A small robot car's wheel gearbox needs its inner half, which closes the gear room and supports the far ends of two axes. Depths count from the joint face and x from the wheel axis: at x = 0 a turning 2 mm steel axle ends at 8.4 mm and takes 40 N sideways in a knock, with a gear of 9.3 mm radius on it whose back is at 1.1 mm; at x = -11.15 a fixed 2 mm pin ends at 9.0 mm, and a crown gear of 8.6 mm radius, between 2.8 and 4 mm deep, thrusts lightly through a hub that ends at 7.3 mm. The other half brings 1.4 mm dowels at (8.7, ±8.9), pilots for 1.7 x 13 mm screws at (-22.3, ±5.2), M3 holes at (-20, ±8.75) clamped by a plate at 9.4 mm, a deck along y = 11.6, and half the seat of a motor 20.1 mm round and 15.1 mm across flats, its face at x = -24.7 and its strap catching at x = -30, 8.7 mm deep; 10,000 a year, greased, indoors.

Two bosses settle this ABS moulding. The one at the wheel axis rises from the floor to 1.2 mm below the joint, which leaves the gear above it 0.1 mm of play. It is only 4.6 mm across at its foot, because the crown gear passes about 0.3 mm away.

Its bore is eased to 2.2 mm at the top and fits the axle closely only over its deepest 3 mm. That puts the support as far as possible from the other half's bearing, so a knock on the wheel loads both less.

The second boss is a low ring at 7.35 mm, on which the crown gear's hub runs. A small bump outside gives the pin's bore its depth without a thicker floor.

The screw heads sink 1.6 mm, clear of the clamping plate, and the screws reach 5.2 mm into the other half. Gear room, half neck and strap hook all draw straight out of a two-plate mould.

The part in FreeCAD (millimetres):

```python
"""Gearbox cover. The inner side, outside up: the crown gear bears on the boss round the gear pin, and the output gear's axle runs in the other."""

import math

import FreeCAD as App
import Part
from FreeCAD import Vector

BOX_HALF_H = 11.6
DRAFT, FINE_DRAFT = 1, 0.6
BRACKET_X = -20
FIXING_PITCH = 17.5
BOX_FRONT, BOX_REAR, BOX_HALF_W, BOX_CORNER, BOX_WALL = 11.2, -25, 9.4, 4, 1.3
NECK_END, NECK_R, NECK_HALF_W = -36, 11.4, 8.7
TAB_L, TAB_W, TAB_T, TAB_HOLE = 5, 5, 1.4, 2
HOOK_X, HOOK_L, HOOK_W, HOOK_H = -31.5, 3, 6, 1
FLOOR_Z = BOX_HALF_W - BOX_WALL
GEAR_ROOM_R, BULKHEAD_T, CHANNEL_W, CHANNEL_DEPTH = 9.8, 1.2, 6.2, 7
BOX_SCREWS = [(-22.3, y) for y in (-5.2, 5.2)]
BOX_SCREW_SINK = 1.6
SCREW_HOLE_D = 1.8
SCREW_SINK_D = 3.5
FIXING_D = 3.1
DOWELS = [(8.7, y) for y in (-8.9, 8.9)]
DOWEL_D = 1.4
CORINGS, CORING_D = [(-23.1, y) for y in (-9.4, 9.4)], 1.2
PIN_D = 2
PIN_BOSS_D = 4.6
PIN_RUN = PIN_D + 0.1
LEAD_IN = 0.3
IDLER_PIN_Z, GEAR_AXLE_Z = -9, -8.4
COVER_NUB_H = 1.2
PIN_SEAT_L = 3
MODULE = 0.5
SMALL_TEETH = 9
LARGE_TEETH = 36
MESH_IN = 0.1  # the load parts the gears by the play of their bores, so their axes stand closer
IDLER_X = MESH_IN - MODULE * (SMALL_TEETH + LARGE_TEETH) / 2
END_PLAY = 0.1
CROWN_HUB_Z = -7.3
SECOND_Z = (-1.1, 0.7, 4.9)  # wheel from, wheel to, pinion to
MOTOR_FACE_X = -24.7
MOTOR_D = 20.1
MOTOR_AF = 15.1
MOTOR_NOSE_D = 6.15
SEAT_PLAY = 0.1
FIXINGS = [(BRACKET_X, y) for y in (-FIXING_PITCH / 2, FIXING_PITCH / 2)]


def inset(height, draft):
    return height * math.tan(math.radians(draft))


def outline(rear, front, half_w, rear_r=0, front_r=0, z=0):
    """A rectangle along x, with its own corner radius at either end."""
    ways = [Vector(-1, 0, 0), Vector(0, -1, 0), Vector(1, 0, 0), Vector(0, 1, 0)]
    corners = [
        (Vector(rear + rear_r, -half_w + rear_r, z), rear_r),
        (Vector(front - front_r, -half_w + front_r, z), front_r),
        (Vector(front - front_r, half_w - front_r, z), front_r),
        (Vector(rear + rear_r, half_w - rear_r, z), rear_r),
    ]
    edges = []
    for k, (centre, r) in enumerate(corners):
        if r > 0:
            angle = (180 + 90 * k) % 360
            edges.append(Part.makeCircle(r, centre, Vector(0, 0, 1), angle, angle + 90))
        after, after_r = corners[(k + 1) % 4]
        way = ways[(k + 1) % 4]
        edges.append(Part.makeLine(centre + way * r, after + way * after_r))
    return Part.Wire(edges)


def drafted(rear, front, half_w, height, draft, rear_r=0, front_r=0):
    """A block on z = 0 whose sides all lean inwards."""
    d = inset(height, draft)
    foot = outline(rear, front, half_w, rear_r, front_r)
    top = outline(rear + d, front - d, half_w - d, max(rear_r - d, 0), max(front_r - d, 0), height)
    return Part.makeLoft([foot, top], True, True)


def round_top(shape, z, radius):
    return shape.makeFillet(radius, [e for e in shape.Edges if e.CenterOfMass.z > z - 0.01])


def flatted(start, end, diameter, across_flats):
    """A cylinder along x with two flats, above and below."""
    rod = Part.makeCylinder(diameter / 2, end - start, Vector(start, 0, 0), Vector(1, 0, 0))
    return rod.common(Part.makeBox(end - start, 2 * diameter, across_flats, Vector(start, -diameter, -across_flats / 2)))


def motor_seat(play, start, end):
    """Half of the motor's outline between two drafted ends."""
    seat = flatted(start, end, MOTOR_D + play, MOTOR_AF + play)
    return seat.common(drafted(start, end, MOTOR_D, BOX_HALF_W, DRAFT))


def gear_room():
    room = drafted(IDLER_X - GEAR_ROOM_R, GEAR_ROOM_R, GEAR_ROOM_R, FLOOR_Z, FINE_DRAFT, GEAR_ROOM_R - 0.1, GEAR_ROOM_R - 2)
    return round_top(room, FLOOR_Z, 0.4)


def cored_holes(places, diameter, start, end, widens=False):
    """Round holes from z = start to end, with the draft of their core pins."""
    d = inset(end - start, -FINE_DRAFT if widens else FINE_DRAFT)
    return [Part.makeCone(diameter / 2, diameter / 2 - d, end - start, Vector(x, y, start)) for x, y in places]


def gearbox_half():
    """What case and cover share. The parting face is z = 0 and the outside is up."""
    bulkhead = MOTOR_FACE_X + 0.15
    box = drafted(BOX_REAR, BOX_FRONT, BOX_HALF_H, BOX_HALF_W, FINE_DRAFT, 0, BOX_CORNER)
    box = round_top(box, BOX_HALF_W, 0.5)

    neck = flatted(NECK_END, BOX_REAR + 1, 2 * NECK_R, 2 * NECK_HALF_W)
    neck = neck.common(drafted(NECK_END, 0, 1.5 * NECK_R, BOX_HALF_W, DRAFT))

    tab = Part.Face(outline(BOX_FRONT - 1, BOX_FRONT + TAB_L, TAB_W / 2, 0.5, 0.5)).extrude(Vector(0, 0, TAB_T))
    tab = tab.cut(Part.makeCylinder(TAB_HOLE / 2, TAB_T, Vector(BOX_FRONT + TAB_L / 2, 0, 0)))

    # The strap rides up the hook's ramp and catches behind it
    profile = [(-HOOK_L / 2, 0), (HOOK_L / 2, 0), (HOOK_L / 2, HOOK_H), (HOOK_L / 6, HOOK_H), (-HOOK_L / 2, 0)]
    hook = Part.makePolygon([Vector(HOOK_X + x, -HOOK_W / 2, NECK_HALF_W + z) for x, z in profile])
    hook = Part.Face(hook).extrude(Vector(0, HOOK_W, 0))

    half = box.fuse(neck).fuse(tab).fuse(hook).removeSplitter()

    half = half.cut(gear_room())
    channel = bulkhead + BULKHEAD_T
    half = half.cut(drafted(channel, channel + GEAR_ROOM_R / 2, CHANNEL_W / 2, CHANNEL_DEPTH, DRAFT))
    half = half.cut(motor_seat(SEAT_PLAY, NECK_END - 1, bulkhead))
    half = half.cut(Part.makeCylinder((MOTOR_NOSE_D + SEAT_PLAY) / 2, BULKHEAD_T + 2, Vector(bulkhead - 1, 0, 0), Vector(1, 0, 0)))
    half = half.cut(cored_holes(CORINGS, CORING_D, 0, FLOOR_Z))
    half = half.cut(cored_holes(FIXINGS, FIXING_D, 0, BOX_HALF_W, widens=True))
    return half


def pin_nub(height):
    """The boss on the outside that takes an end of the gear pin."""
    nub = Part.makeCone(PIN_BOSS_D / 2, PIN_BOSS_D / 2 - inset(height, DRAFT), height, Vector(IDLER_X, 0, BOX_HALF_W))
    return round_top(nub, BOX_HALF_W + height, 0.6)


cover = gearbox_half().fuse(pin_nub(COVER_NUB_H)).removeSplitter()
for x, top, foot in ((IDLER_X, END_PLAY / 2 - CROWN_HUB_Z, END_PLAY - IDLER_PIN_Z), (0, END_PLAY - SECOND_Z[0], 3 * END_PLAY - GEAR_AXLE_Z)):
    boss_h = FLOOR_Z - top
    boss = Part.makeCone(PIN_BOSS_D / 2 - inset(boss_h, DRAFT), PIN_BOSS_D / 2, boss_h, Vector(x, 0, top))
    cover = cover.fuse(boss).removeSplitter()
    if foot - top > PIN_SEAT_L:
        cover = cover.cut(cored_holes([(x, 0)], PIN_RUN + 0.1, top, foot - PIN_SEAT_L))
    cover = cover.cut(Part.makeCylinder(PIN_RUN / 2, foot - top, Vector(x, 0, top)))
    cover = cover.cut(Part.makeCone(PIN_RUN / 2 + LEAD_IN, PIN_RUN / 2, LEAD_IN, Vector(x, 0, top)))
cover = cover.cut(cored_holes(BOX_SCREWS, SCREW_HOLE_D, 0, BOX_HALF_W, widens=True))
for x, y in BOX_SCREWS:
    cover = cover.cut(Part.makeCylinder(SCREW_SINK_D / 2, BOX_SCREW_SINK, Vector(x, y, BOX_HALF_W - BOX_SCREW_SINK)))
cover = cover.cut(cored_holes(DOWELS, DOWEL_D + 0.1, 0, FLOOR_Z - 1))

result = cover.removeSplitter()
Part.show(result)
```
